One side of a camera ball, 102 mm across, has to hold the motor that tilts the ball. Two hundred a year.

Datum: the ball's centre, z outward along the tilt axis. The ball's middle band ends at z = 28, where its inside is 81.4 mm across. Four posts in the band, topped at z = 20.5, take 2.2 mm tapping screws at x = ±18, y = ±31.5. The motor is 40 mm across, and its outside turns. Its fixed base sits at z = 28.5, facing inward, with four M2 screws at x = ±5.5, y = ±12, a 12.6 mm nut at the centre and a plug in a 7 mm hole at x = 14. Its output face, at z = 47, bolts to an outside bracket 40 mm wide that the ball must not touch.

The ball weighs 0.35 kg; the motor gives 0.14 N m at its peak. Light rain, sun, and a tidy look: the screws should sit below the surface.

At 200 a year, a shell with a deep well and four screw shafts is cheaper printed than moulded. I sinter it in PA12 and paint it.

The outside continues the ball's sphere, 51 mm in radius, with a 1.6 mm wall, then runs by a short cone into a flat at z = 46.3, 0.7 mm inside the bracket. The motor sits in a well 41.2 mm wide, so its turning outside has 0.6 mm of air. The well's 2 mm floor takes the four M2 screws, with a 13.6 mm hole for the nut and a 7 mm one for the plug.

A lip 80.8 mm across reaches 2 mm into the band and centres the shell, with 0.3 mm a side. Four screw wells, 7 mm outside, run down to the posts, so the heads lie deep under the surface and the pull goes straight into the posts instead of bending the thin wall.

The model, in FreeCAD:

```python
"""Motor shell."""

import math
import FreeCAD as App
import Part
from FreeCAD import Vector

BALL_R, BALL_WALL, BAND, BALL_FLAT, BALL_FLAT_D, BALL_SCREW, BALL_SEAT = 51, 1.6, 28, 46.3, 48, (18, 31.5), 20.5
JOINT_D = 40
JOINT_H = 18.5
NUT_HOLE_D = 13.6
BASE_SCREW = (5.5, 12)
JOINT_LEAD_X = 14
JOINT_LEAD_D = 7
YOKE_X = 47
CLEAR = {2: 2.4, 2.2: 2.5, 2.5: 2.9, 3: 3.4, 4: 4.5}


def turned(profile):
    """A solid turned about Z from a profile of (diameter, z)."""
    points = [Vector(d / 2, 0, z) for d, z in profile]
    face = Part.Face(Part.makePolygon(points + points[:1]))
    return face.revolve(Vector(0, 0, 0), Vector(0, 0, 1), 360)


def boss(places, d, depth):
    """Cylinders that go down from each place."""
    return [Part.makeCylinder(d / 2, depth, p - Vector(0, 0, depth)) for p in places]


def drill(shape, places, d, depth):
    """Holes that go in along each place's -z."""
    return shape.cut(boss(places, d, depth))


def corners(x, y, z=0):
    return [Vector(a * x, b * y, z) for a, b in ((1, 1), (-1, 1), (-1, -1), (1, -1))]


def ball_zone(start, end, shoulder):
    """The ball's wall between two heights; a cone runs from the sphere out to the shoulder's radius."""
    def spot(r, z):
        return Vector(math.sqrt(r * r - z * z), 0, z)

    def arc(r, top):
        return Part.Arc(spot(r, start), spot(r, (start + top) / 2), spot(r, top)).toShape()

    inner_r = BALL_R - BALL_WALL
    touch = BALL_R * math.sin(math.atan2(end, shoulder) - math.acos(BALL_R / math.hypot(end, shoulder)))
    rim = Vector(shoulder, 0, end)
    wire = Part.Wire([
        arc(BALL_R, touch),
        Part.LineSegment(spot(BALL_R, touch), rim).toShape(),
        Part.LineSegment(rim, spot(inner_r, end)).toShape(),
        arc(inner_r, end),
        Part.LineSegment(spot(inner_r, start), spot(BALL_R, start)).toShape(),
    ])
    return Part.Face(wire).revolve(Vector(0, 0, 0), Vector(0, 0, 1), 360)


def ball_side():
    """The shell without its motor well: wall, lip and four screw wells."""
    ball = Part.makeSphere(BALL_R - BALL_WALL / 2)
    wells = [w.common(ball) for w in boss(corners(*BALL_SCREW, BALL_R), 7, BALL_R - BALL_SEAT)]
    part = ball_zone(BAND + 0.2, BALL_FLAT, BALL_FLAT_D / 2)
    lip = turned([(78, BAND - 2), (80.2, BAND - 2), (80.8, BAND - 1.5), (80.8, BAND + 2), (78, BAND + 3.5)])
    part = part.fuse(lip).removeSplitter()
    part = part.fuse(wells).removeSplitter()
    part = drill(part, corners(*BALL_SCREW, BALL_R), 4.8, BALL_R - BALL_SEAT - 2)
    return drill(part, corners(*BALL_SCREW, BALL_R), CLEAR[2.2], BALL_R)


def make_motor_shell():
    floor, well = YOKE_X - JOINT_H, JOINT_D + 1.2
    cup = turned([(NUT_HOLE_D, floor - 2), (well + 2.8, floor - 2), (well + 2.8, BALL_FLAT), (NUT_HOLE_D, BALL_FLAT)])
    part = ball_side().fuse(cup).removeSplitter()
    part = drill(part, [Vector(0, 0, BALL_R)], well, BALL_R - floor)
    part = drill(part, corners(*BASE_SCREW, floor), CLEAR[2], 2)
    part = drill(part, [Vector(JOINT_LEAD_X, 0, floor)], JOINT_LEAD_D, 2)
    return part.removeSplitter()


result = make_motor_shell()
Part.show(result)
```
